- Connects the overhead conductor to the upper contact of a 35 kV fuse cutout and carries 100 A.
- Datum: the mid-point between two M6 bolts, 15 mm apart, on the front of the contact jaw's back.
- The jaw offers a flat 30 mm wide between its legs, from 11 mm below the bolts to 21 mm above.
- In front, spring leaves and a nut plate are clamped by the same bolts. The plate reaches 8 mm above them. The leaves turn forward, with their top at 39 mm.
- The conductor comes on an M10 carriage bolt, put in from the front above the leaves. Its head is 24 mm across and its neck 10 mm square. A lug or bare wire goes behind.
- The conductor may pull 150 N.
- Open air, rain, -30 to +40 C.
- Yearly need: 3,000.

A flat bar does the whole job, since jaw and conductor can sit on the same plane. It is laser-cut from 4 mm hard-rolled copper.

The width is 28 mm, which fits the jaw's 30 mm flat. Even across the two bolt holes, 14.8 x 4 = 59 mm² is left, or 1.7 A/mm² at 100 A.

The hole for the conductor's bolt lies 58 mm above the M6 pair. The 24 mm head then begins at 46 mm, 7 mm clear of the leaves. The hole is 11 mm square and holds the bolt's neck, so one spanner at the back is enough.

A 150 N pull to the rear bends the bar above the nut plate. The lever is 58 - 8 = 50 mm, which gives 150 x 50 / (28 x 4² / 6) = 100 MPa. That is under half the yield of hard-rolled copper; annealed sheet would bend.

The part in build123d (millimetres):

```python
"""Upper terminal."""

from build123d import *

M6_HOLE = 6.6
SQUARE_HOLE = 11
CONTACT_BOLT_Y = 7.5
JAW_FOOT = -11
BAR_T = 4
BAR_W = 28
BAR_END = 14
UPPER_BOLT_Z = 58


def outline(points, radius):
    """A polygon with rounded corners."""
    with BuildSketch() as shape:
        with BuildLine():
            FilletPolyline(*points, radius=radius, close=True)
        make_face()
    return shape.sketch


w, top = BAR_W / 2, UPPER_BOLT_Z + BAR_END
with BuildPart() as part:
    with BuildSketch(Plane.YZ):
        add(outline([(-w, JAW_FOOT), (w, JAW_FOOT), (w, top), (-w, top)], 3))
        with GridLocations(2 * CONTACT_BOLT_Y, 0, 2, 1):
            Circle(M6_HOLE / 2, mode=Mode.SUBTRACT)
        with Locations((0, UPPER_BOLT_Z)):
            RectangleRounded(SQUARE_HOLE, SQUARE_HOLE, 1, mode=Mode.SUBTRACT)
    extrude(amount=BAR_T)

result = part.part
```
